The engine's fan blows rearward through an opening in a sheet bulkhead into the radiator behind it. Without a shroud, air would slip back round the blade tips into the engine bay. Design that shroud, for the front of the bulkhead.

Datum is the fan's axis on the bulkhead's front face. The opening is 364 mm wide and 314 mm high, centred on the axis. The fan is 284 mm across, and the middle of its blades turns 25 mm in front of the bulkhead. The fan belongs to the engine and the shroud to the frame. When the engine rocks to the stops of its rubber mounts, the fan can move about 10 mm off its axis, and it must never touch.

Coolant hoses pass 172 mm above and below the axis, and belt guards stand 213 mm to the right and 225 mm to the left. The only load is air pressure and vibration. Warm, dusty engine bay; 400 a year.

The shroud has to close the space between a round fan and a rectangular opening, yet keep clear of a fan that wanders by 10 mm.

- **Hole, 306 mm:** this leaves (306 − 284) / 2 = 11 mm round the tips, just more than the fan's movement. A closer ring would lose less air but could be struck.
- **Depth, 28 mm:** the rim of the hole then stands within 3 mm of the middle of the blades, so it surrounds the tips where they work.
- **Outline, 380 × 330 mm:** its edges meet the bulkhead 8 mm outside the opening on every side. The hoses stay 7 mm clear above and below.

The load is slight, so it is a shallow box of 1.5 mm DC01: a laser-cut front with four folded sides. A spun or pressed ring would guide the air more smoothly, but it needs a tool that 400 a year hardly justify. The box is welded to the bulkhead and powder coated with it.

CAD program (build123d, mm):

```python
"""Fan shroud."""

import math
from build123d import *

UP = (0, 0, 1)
ADD = Mode.ADD
CUT = Mode.SUBTRACT
T = 1.5
RADIATOR = (380, 330)
SHROUD_DEEP = 28
SHROUD_D = 306


def about(size, middle=0):
    return middle - size / 2, middle + size / 2


def rounded_wire(points, radii, closed):
    """Straight runs through the points, with an arc of the given radius at each."""
    points, turns = [Vector(p) for p in points], []
    for k, (p, r) in enumerate(zip(points, radii)):
        if r:
            a, b = (points[k - 1] - p).normalized(), (points[(k + 1) % len(points)] - p).normalized()
            half = math.radians(a.get_angle(b)) / 2
            turns.append((p + a * (r / math.tan(half)), p + (a + b).normalized() * (r / math.sin(half) - r), p + b * (r / math.tan(half))))
        else:
            turns.append((p,))
    edges = []
    for turn, following in zip(turns, turns[1:] + turns[:closed]):
        if len(turn) == 3:
            edges.append(Edge.make_three_point_arc(*turn))
        if (following[0] - turn[-1]).length > 1e-6:
            edges.append(Edge.make_line(turn[-1], following[0]))
    return Wire(edges)


def outline(*points):
    """A face through corners (u, v) or (u, v, radius)."""
    return Face(rounded_wire([p[:2] for p in points], [p[2] if len(p) > 2 else 0 for p in points], True))


def discs(d, *middles):
    return [Face(Wire.make_circle(d / 2, Plane((u, v, 0)))) for u, v in middles or [(0, 0)]]


def prism(axis, span, *faces, mode=ADD):
    """Extrudes a sketch over a span of an axis. The sketch's u and v are y, z for X; x, z for Y; x, y for Z."""
    low, high = sorted(span)
    plane = {"X": Plane.YZ.offset(low), "Y": Plane.XZ.offset(-high), "Z": Plane.XY.offset(low)}[axis]
    with BuildSketch(plane) as sketch:
        add(faces)
    extrude(sketch.sketch, amount=high - low, dir=plane.z_dir, mode=mode)


def fold(axis, span, points, t, r=None):
    """Folded sheet. One face runs through the points; the metal lies to its left, or to its right if t is negative. Inside radius r, or t."""
    r, points = r or abs(t), [Vector(p) for p in points]
    ways = [(b - a).normalized() for a, b in zip(points, points[1:])]
    near, far = [], []
    for p, a, b in zip(points, ways[:1] + ways, ways + ways[-1:]):
        q, turn = p + Vector(UP).cross(a + b) * (t / (1 + a.dot(b))), a.cross(b).Z * t
        radii = (0, 0) if abs(turn) < 1e-6 else (r + abs(t), r) if turn > 0 else (r, r + abs(t))
        near.append((p.X, p.Y, radii[0]))
        far.append((q.X, q.Y, radii[1]))
    prism(axis, span, outline(*near, *far[::-1]))


x, z, deep = RADIATOR[0] / 2, RADIATOR[1] / 2, SHROUD_DEEP
with BuildPart() as shroud:
    fold("Z", about(2 * z - 4 * T), [(-x, 0), (-x, -deep), (x, -deep), (x, 0)], T)
    fold("X", about(2 * x - 4 * T), [(0, -z), (-deep, -z), (-deep, z), (0, z)], -T)
    prism("Y", (-deep, T - deep), *discs(SHROUD_D), mode=CUT)

result = shroud.part
```
